- First gear after the traction gearbox of a pool robot, inside a dry box.
- Shaft: 8 mm diameter, 7 mm across its flat. The flat runs from 5 to 20 mm ahead of the gearbox face. The gearbox must not take an axial pressing force.
- Partner: 32 teeth, module 1, 20 degrees, in glass-filled nylon, 26 mm from the shaft's axis. Its teeth lie 9 to 17 mm ahead of the gearbox face.
- Torque: 0.9 N m rated, 1.5 N m at stall, both directions, at 180 rpm.
- Air up to 60 °C, no oil bath.
- We need 30,000 a year.

Centres of 26 mm with a 32-tooth partner leave 20 teeth, 22 mm over the tips. At stall they carry 1.5 N m / 10 mm = 150 N. Over a face of 8 mm, equal to the partner's, that is about 59 MPa at the root with a form factor of 0.32.

This gear turns 1.6 times for each turn of its partner, so its teeth wear faster, and steel is the safer choice here. The shape is the same all the way through, teeth and D-shaped bore alike. It can be pressed from powder and sintered in one form, with no cutting; at this volume the die pays.

The bore is 8.04 mm, with its flat 3.02 mm from the axis, a slip fit. The gear slides on by hand and is held by retaining compound, so nothing is pressed against the gearbox. The flat carries the torque. The teeth are thinned by 0.08 mm for backlash.

The model, in CadQuery:

```python
"""Motor gear. z = 0 on its end nearer the gearbox, 9 mm ahead of the gearbox face; z runs away from the gearbox."""

import math
import cadquery as cq

DRY_MODULE = 1
MOTOR_TEETH = 20
FACE = 8
DRY_BACKLASH = 0.08
GM_SHAFT = 8  # shaft diameter
GM_FLAT = 7  # shaft thickness at the flat


def polar(r, degrees):
    return r * math.cos(math.radians(degrees)), r * math.sin(math.radians(degrees))


def gear_sketch(teeth, module, backlash, tip=1.0, root=1.25):
    """Involute teeth, 20 degrees; the first stands on +x."""
    pitch = module * teeth / 2
    base, low, high = pitch * math.cos(math.radians(20)), pitch - root * module, pitch + tip * module

    def involute(r):
        a = math.acos(min(base / r, 1))
        return math.tan(a) - a

    def half(r):
        return math.degrees(math.pi / (2 * teeth) - backlash / (2 * pitch) + involute(pitch) - involute(r))

    start = max(base, low)
    outline = cq.Workplane("XY").moveTo(*polar(low, -half(low)))
    for k in range(teeth):
        middle = 360 * k / teeth
        up, down = ([polar(r, middle + s * half(r)) for r in (start, (start + high) / 2, high)] for s in (-1, 1))
        if k:
            outline = outline.lineTo(*polar(low, middle - half(low)))
        if start > low:
            outline = outline.lineTo(*up[0])
        outline = outline.threePointArc(up[1], up[2]).lineTo(*down[2]).threePointArc(down[1], down[0])
        if start > low:
            outline = outline.lineTo(*polar(low, middle + half(low)))
    return outline.close()


def d_bore(d, flat, z0, z1):
    """A bore with a flat toward +x."""
    y = math.sqrt((d / 2) ** 2 - flat**2)
    return (
        cq.Workplane("XY", origin=(0, 0, z0))
        .moveTo(flat, y)
        .threePointArc((-d / 2, 0), (flat, -y))
        .close()
        .extrude(z1 - z0)
    )


def motor_gear_bore(z0, z1):
    """A slip fit, for retaining compound: the gearbox bears no pressing."""
    return d_bore(GM_SHAFT + 0.04, GM_FLAT - GM_SHAFT / 2 + 0.02, z0, z1)


gear = gear_sketch(MOTOR_TEETH, DRY_MODULE, DRY_BACKLASH).extrude(FACE)

result = gear.cut(motor_gear_bore(0, FACE))
```
